Inside a steel stylus body, a coil pulls a plunger down onto a fixed pole. We need the former that the coil is wound on. 500 a year, and no tooling money.

Distances run down from the inner end of the body's bore.

- Bore: 34 mm across, closed by a cap 27 mm down.
- Through the middle: the 13.8 mm plunger from above, and a 14 mm pole that rises from the cap to 14 mm down.
- Winding: 520 turns of wire, 0.50 mm over the enamel.
- Leads: two of 1.5 mm, side by side, entering through the body's wall 13 mm down. Their splices to the wire need room inside the bore.
- Coil, splices and leads are potted in resin afterwards.
- The coil gives off 7 W on average.

Without tooling money a mould is out, so the spool is turned from PA6 rod, which also insulates the wire.

The pole settles the bore: 14.4 mm leaves 0.2 mm all round. A tube of 17.2 mm outside keeps a 1.4 mm wall, thin so that the turns lie close to the plunger. The wire needs about 520 x 0.5² = 130 mm². Between the flanges are 21 mm, so a winding 30 mm across offers 6.4 x 21 = 134 mm².

The flanges are 33.9 mm across and centre the spool in the body. The lower one stands 2.5 mm up from the end, which leaves a room for the splices beneath it. The wire starts through a 1.2 mm hole beside the tube.

One flat across both flanges leaves a 1.8 mm gap to the body, enough for the 1.5 mm leads to pass down and for resin to follow. At 26.5 mm high, the spool has 0.5 mm free above the cap.

The part in CadQuery (millimetres):

```python
"""Bobbin. The winding starts through the small hole and is spliced under the lower flange; the leads pass the flat.

Drawn upward from its lower end: z = 0 lies 26.5 mm down the body's bore, and z = 26.5 at the bore's inner end.
"""

import cadquery as cq

LEAD_IN = 0.5
COIL_BORE = 34
PLUNGER_BORE = 14
BOBBIN_H, BOBBIN_D, BOBBIN_TUBE, BOBBIN_PLAY, BOBBIN_FLANGE = 26.5, 33.9, 17.2, 0.4, 1.5
SPLICE_ROOM = 2.5
LEAD_GAP = 1.8
WIRE_HOLE_D = 1.2
BOBBIN_FLAT_X = LEAD_GAP - COIL_BORE / 2
WIRE_HOLE = [(BOBBIN_TUBE / 2 + 0.8, 0, SPLICE_ROOM)]

bobbin = cq.Workplane("XY").circle(BOBBIN_TUBE / 2).extrude(BOBBIN_H)
for z in (SPLICE_ROOM, BOBBIN_H - BOBBIN_FLANGE):
    bobbin = bobbin.union(
        cq.Workplane("XY", origin=(0, 0, z)).circle(BOBBIN_D / 2).extrude(BOBBIN_FLANGE)
    )

bobbin = bobbin.intersect(
    cq.Workplane("XY", origin=(BOBBIN_FLAT_X, 0, 0))
    .box(COIL_BORE, COIL_BORE, BOBBIN_H, centered=(False, True, False))
)

bobbin = (
    bobbin
    .cut(cq.Workplane("XY").circle((PLUNGER_BORE + BOBBIN_PLAY) / 2).extrude(BOBBIN_H))
    .faces("<Z").edges(cq.selectors.RadiusNthSelector(0)).chamfer(LEAD_IN)
    .cut(cq.Workplane("XY").pushPoints(WIRE_HOLE).circle(WIRE_HOLE_D / 2).extrude(BOBBIN_FLANGE))
)

result = bobbin
```
